Inside a 130 mm liner in a 100 mm cell wall, this part carries the two 90 × 115 × 13 mm bearings of a manipulator's turning tube, each loaded with up to about 1.5 kN. Measured inward from the operator's wall face, the bearings lie from 2 to 15 mm and from 129 to 142 mm, a spacer of 97 mm diameter turns between them, and a steel flange closes the front with a 115 mm spigot 2 mm long. The gap to the liner must be sealed near the operator's side, a customer's boot with a 6 mm bead must find a seat on the cell side at 122 mm, and 80 are needed a year.

Between liner and bearing there are 7.5 mm a side, enough for a plain turned sleeve. I use thick 6061-T6 tube and anodise it: 1.5 kN over a 115 × 13 mm seat is only 1 MPa.

The outside is 129.8 mm, a sliding fit in the liner. Each end has a 114.99 mm seat for a light press. Between them the bore narrows to 108 mm, which gives both outer rings a shoulder and still clears the spacer. The front seat is 15 mm deep, so that the flange's spigot enters behind the bearing.

Both outside grooves lie over the thick middle. The front one has a 125 mm floor and leaves 2.5 mm for a 3 mm O-ring, a squeeze of 17 %. The rear one, 6 mm wide and 2.9 deep, takes the boot's bead where the sleeve stands out of the wall. Eight M4 threads in the front face hold the flange, and a 2 mm chamfer leads the sleeve into the liner.

CAD program (build123d, mm):

```python
"""Wall sleeve. Z = 0 is the operator's wall face, and the cell lies toward -Z."""

import math
from build123d import *

SLEEVE_D, SLEEVE_L = 129.8, 142  # bears in a 130 wall liner
SLEEVE_SCREW_R = 61.2
SLEEVE_SCREWS = 8
SEAL_AT, BOOT_AT = -24, -122  # grooves for the liner's O-ring and the bead of a cell's boot
SLEEVE_GROOVES = ((BOOT_AT, 3, 62), (SEAL_AT, 2, 62.5))  # middle, half width, floor's radius
TUBE_BEARING_D, TUBE_BEARING_W = 115, 13  # bearing 61818
TUBE_BEARINGS = (49, 27, -15, -142)  # faces toward the cell; the last two bearings sit in this sleeve, the others outside the wall
EDGE_BREAK = 0.3  # on the cut edges of large pieces that a hand meets
PITCHES = {2.5: 0.45, 3: 0.5, 4: 0.7, 5: 0.8, 6: 1, 8: 1.25}


def polar(r, angle, about=(0, 0)):
    return about[0] + r * math.cos(math.radians(angle)), about[1] + r * math.sin(math.radians(angle))


def section(*corners):
    """A half section (radius, height) to revolve about Z; a third number chamfers that corner."""
    points = []
    for k, corner in enumerate(corners):
        here = Vector(corner[:2])
        ends = (corners[k - 1], corners[(k + 1) % len(corners)])
        points += [here + (Vector(e[:2]) - here).normalized() * corner[2] for e in ends] if len(corner) > 2 else [here]
    return Plane.XZ * Face(Wire.make_polygon(points))


def tapped(d, length, above=0):
    """A blind thread, drilled 1.6 pitches deeper."""
    core, depth = (d - PITCHES[d]) / 2, length + 1.6 * PITCHES[d]
    points = [(0, above), (d / 2, above), (d / 2, -length), (core, -length), (core, -depth), (0, -depth - 0.6 * core)]
    add(Solid.revolve(section(*points), 360, Axis.Z), mode=Mode.SUBTRACT)


SLEEVE_SCREW_SPOTS = [polar(SLEEVE_SCREW_R, (k + 0.5) * 360 / SLEEVE_SCREWS) for k in range(SLEEVE_SCREWS)]

seat, front, rear = (TUBE_BEARING_D - 0.01) / 2, TUBE_BEARINGS[2], TUBE_BEARINGS[3] + TUBE_BEARING_W
r = SLEEVE_D / 2
grooves = [corner for at, half, floor in SLEEVE_GROOVES for corner in ((r, at - half, EDGE_BREAK), (floor, at - half), (floor, at + half), (r, at + half, EDGE_BREAK))]
with BuildPart() as part:
    revolve(section((seat, -SLEEVE_L, 0.5), (r, -SLEEVE_L, 2), *grooves, (r, 0, 0.5), (seat, 0, 0.5), (seat, front), (54, front), (54, rear), (seat, rear)), Axis.Z)
    with Locations(SLEEVE_SCREW_SPOTS):
        tapped(4, 9.5)

result = part.part
```
